Design the fixed internal gearing for a two-stage planetary reducer on a 130-size motor. Heights are from the motor's face.
- Motor can: 20 mm round with flats 15 mm apart, behind the face. Its nose is 6 mm across and 1.7 mm high.
- First stage: three PA6 planets, 21 teeth, module 0.4, centres at 6.0 mm radius, from 2.9 to 5.7 mm.
- Second stage: three PA6 planets, 18 teeth, module 0.5, centres at 6.75 mm radius, from 7.5 to 10.4 mm.
- Both suns have nine teeth. The planets have a profile shift of -0.3.
- An output disc, 19 mm across, turns from 10.6 to 12.2 mm, with a smaller boss up to 12.5 mm.
- The housing leaves 26.6 mm across and ends at 12.7 mm.
- It must not turn against the motor; 0.11 N m at stall.
- Gears and carriers drop in from the output side.
- 120,000 a year.

Both stages go in one cup, so that their teeth share one axis and no joint lies between them. Nine-tooth suns give rings of 9 + 2 × 21 = 51 and 9 + 2 × 18 = 45 teeth.

The second ring's teeth start at 10.85 mm radius, outside the first ring's roots at 10.54 mm. One core can therefore form both sets and pull out of the open end, stripping over a 0.05 mm lip below the second teeth, and the gears drop in the same way. Moulded acetal runs well against the PA6 planets.

The cup is 26.4 mm across at its rim and 12.7 mm high, with about 1.5 mm of wall behind the second ring. Its floor is 2.7 mm thick and has a 6.1 mm hole for the motor's nose.

A collar reaches 3 mm back over the can and follows its flats with 0.05 mm of clearance. At stall the flats' edges, 6.6 mm from the middle, take 0.11 / (2 × 0.0066) = 8 N each.

CAD program (CadQuery, mm):

```python
"""Ring gear. Both rings in one cup, whose collar is keyed on the motor's flats."""

import math
import cadquery as cq

DRAFT = 1
PRESSURE_ANGLE = 20
SUN_SHIFT = 0.3
FAST = dict(module=0.4, planet=21, ring=51, z0=2.9, z1=5.7)
SLOW = dict(module=0.5, planet=18, ring=45, z0=7.5, z1=10.4)
RING_D, RING_FLOOR, RING_TOP, RING_COLLAR = 26.4, 2.7, 12.7, 3
CAN_D = 20
CAN_FLATS = 15


def polar(radius, degrees):
    return radius * math.cos(math.radians(degrees)), radius * math.sin(math.radians(degrees))


def lean(height, degrees=DRAFT):
    return abs(height) * math.tan(math.radians(degrees))


def turned(profile):
    """A solid of revolution about z from (radius, z) corners."""
    return cq.Workplane("XZ").polyline(profile).close().revolve(360, (0, 0, 0), (0, 1, 0))


def post(d, z0, z1, degrees=DRAFT):
    """A drafted boss, d across at z0."""
    return turned([(0, z0), (d / 2, z0), (d / 2 - lean(z1 - z0, degrees), z1), (0, z1)])


def gear(teeth, module, tip, root, thickness, turn, z0, z1):
    """Involute teeth between two radii, the first on +x; thickness at the pitch circle."""
    pitch, alpha = teeth * module / 2, math.radians(PRESSURE_ANGLE)
    base = pitch * math.cos(alpha)

    def half(radius):
        roll = math.acos(base / radius)
        return math.degrees(thickness / (2 * pitch) + math.tan(alpha) - alpha - math.tan(roll) + roll)

    flank = (root, root + 0.4 * (tip - root), tip)
    outline = cq.Workplane("XY", origin=(0, 0, z0))
    for k in range(teeth):
        at = turn + k * 360 / teeth
        rise, fall = ([polar(r, at + way * half(r)) for r in flank] for way in (-1, 1))
        outline = outline.lineTo(*rise[0]) if k else outline.moveTo(*rise[0])
        outline = outline.threePointArc(rise[1], rise[2]).lineTo(*fall[2]).threePointArc(fall[1], fall[0])
    return outline.close().extrude(z1 - z0)


def can(more, z0, z1):
    section = cq.Workplane("XY", origin=(0, 0, z0))
    flats = section.rect(2 * CAN_D, CAN_FLATS + 2 * more).extrude(z1 - z0)
    return section.circle(CAN_D / 2 + more).extrude(z1 - z0).intersect(flats)


def ring(stage, z0, z1):
    m, teeth = stage["module"], stage["ring"]
    tip, root, shift, play = 0.85, 0.8, -SUN_SHIFT, 0.1
    thickness = m * (math.pi / 2 + 2 * shift * math.tan(math.radians(PRESSURE_ANGLE)) + play)
    turn = 180 / teeth if stage["planet"] % 2 == 0 else 0
    return gear(teeth, m, m * (teeth / 2 + tip), m * (teeth / 2 - root), thickness, turn, z0, z1)


step = FAST["z1"] + 0.4
result = (
    post(RING_D, RING_TOP, 0)
    .union(can(1.5, -RING_COLLAR, 0))
    .cut(can(0.05, -RING_COLLAR - 1, 0))
    .cut(cq.Workplane("XY").circle(3.05).extrude(RING_TOP))
    .cut(ring(FAST, RING_FLOOR, step))
    .cut(turned([(0, step), (10.7, step), (10.9, SLOW["z0"] - 0.2), (0, SLOW["z0"] - 0.2)]))
    .cut(ring(SLOW, SLOW["z0"] - 0.2, SLOW["z1"] + 0.2))
    .cut(post(24.1, RING_TOP + 1, SLOW["z1"] + 0.2, 3))
)
```
